A gas spring helps to hold up the robot's lower arm. At each end it needs an eye that turns on a fixed pin. Both ends are the same.

Datum: the pin's axis, and the flat boss from which the pin sticks out.

- Spherical roller bearing, 50 x 90 x 23, from 34 to 57 mm off the boss.
- Shaft seal, 60 x 80 x 8, on the pin's 60 mm collar, on the boss side of the bearing. It starts at 10 mm.
- A separate cap closes the outer side. It locates in the bore that holds the bearing and takes six M5 screws on a 105 mm circle, in a face 78 mm off the boss.
- The spring's end is flat, with an M20 x 1.5 stud 22 mm long. It meets the eye 82 mm from the pin's axis, 45 mm off the boss.
- A cable rail passes 104 mm off the boss.

The spring pushes with 28 kN, always towards the pin. The eye rocks through up to 105°. It runs in grease. 2,000 a year.

A round housing with a stub on its side, 2,000 times a year, suits a sand casting. Cut from solid, most of the block would become chips. Ductile iron takes the threads and a tight bearing seat well.

The ring is 124 mm across round the 90 mm seat, so about 16 mm of wall remains for the M5 threads. It spans 10 to 78 mm off the boss, which keeps it clear of boss and rail. The bore steps from 90 down to 80 mm at 34 mm: that shoulder locates the bearing, and the smaller bore holds the seal.

The push goes through the neck's flat end, 84 mm across, and not through the thread. The neck narrows to about 60 mm behind it, where 28 kN gives some 11 MPa. The stud's hole is blind and stops more than 5 mm short of the bearing seat, so the grease stays in.

All seats are machined after casting, and the outside is painted.

CAD program (CadQuery, mm):

```python
"""Balancer eye."""

import math
import cadquery as cq

STOCK = 3  # machining stock on castings
LEAD_IN = 0.5  # chamfer on seats, spigots and shaft ends
N7 = -0.02
DRILL_POINT = 140
STUD_D = 20
STUD_L = 22
STUD_PITCH = 1.5
PIN_COLLAR = 34
EYE_D, EYE_Z, EYE_MID, EYE_NECK, EYE_NECK_D = 124, (10, 78), 45, 82, 84


def point_of(d):
    """The height of a drill's point."""
    return d / 2 / math.tan(math.radians(DRILL_POINT / 2))


def tapped(places, d, pitch, depth):
    """The room of tapped holes, down from the places on a workplane."""
    r, core, drilled = d / 2, (d - pitch) / 2, depth + 2 * pitch
    room = (
        cq.Workplane("XZ")
        .polyline([(0, 1), (r, 1), (r, -depth), (core, -depth), (core, -drilled), (0, -drilled - point_of(2 * core))])
        .close()
        .revolve(360, (0, 0, 0), (0, 1, 0))
        .val()
    )
    return places.eachpoint(lambda loc: room.moved(loc), True)


low, top, r = EYE_Z[0], EYE_Z[1] + STOCK, EYE_D / 2

eye = (
    cq.Workplane("XZ")
    .polyline([(0, low), (r - 1, low), (r, EYE_MID), (r - 1, top), (0, top)])
    .close()
    .revolve(360, (0, 0, 0), (0, 1, 0))
    .faces("<Z")
    .edges()
    .fillet(4)
)

neck = (
    cq.Workplane("XY", origin=(0, 0, EYE_MID))
    .polyline([(40, 0), (40, 28), (62, 31), (70, EYE_NECK_D / 2), (EYE_NECK, EYE_NECK_D / 2), (EYE_NECK, 0)])
    .close()
    .revolve(360, (0, 0, 0), (1, 0, 0))
)

cap_face = cq.Workplane("XY", origin=(0, 0, EYE_Z[1])).circle((EYE_D + 4) / 2).extrude(10)

# bearing seat and seal seat
bearing_r, seal_r = (90 + N7) / 2, 80 / 2
seats = (
    cq.Workplane("XZ")
    .polyline([
        (0, EYE_Z[1] + 1),
        (bearing_r + LEAD_IN, EYE_Z[1] + 1),
        (bearing_r + LEAD_IN, EYE_Z[1]),
        (bearing_r, EYE_Z[1] - LEAD_IN),
        (bearing_r, PIN_COLLAR),
        (seal_r + LEAD_IN, PIN_COLLAR),
        (seal_r, PIN_COLLAR - LEAD_IN),
        (seal_r, EYE_Z[0] - 1),
        (0, EYE_Z[0] - 1),
    ])
    .close()
    .revolve(360, (0, 0, 0), (0, 1, 0))
)

cap_screws = tapped(cq.Workplane("XY", origin=(0, 0, EYE_Z[1])).polarArray(105 / 2, 30, 360, 6), 5, 0.8, 10)
spring_stud = tapped(cq.Workplane("YZ", origin=(EYE_NECK, 0, EYE_MID)), STUD_D, STUD_PITCH, STUD_L + 3)

result = eye.union(neck).cut(cap_face).cut(seats).cut(cap_screws).cut(spring_stud)
```
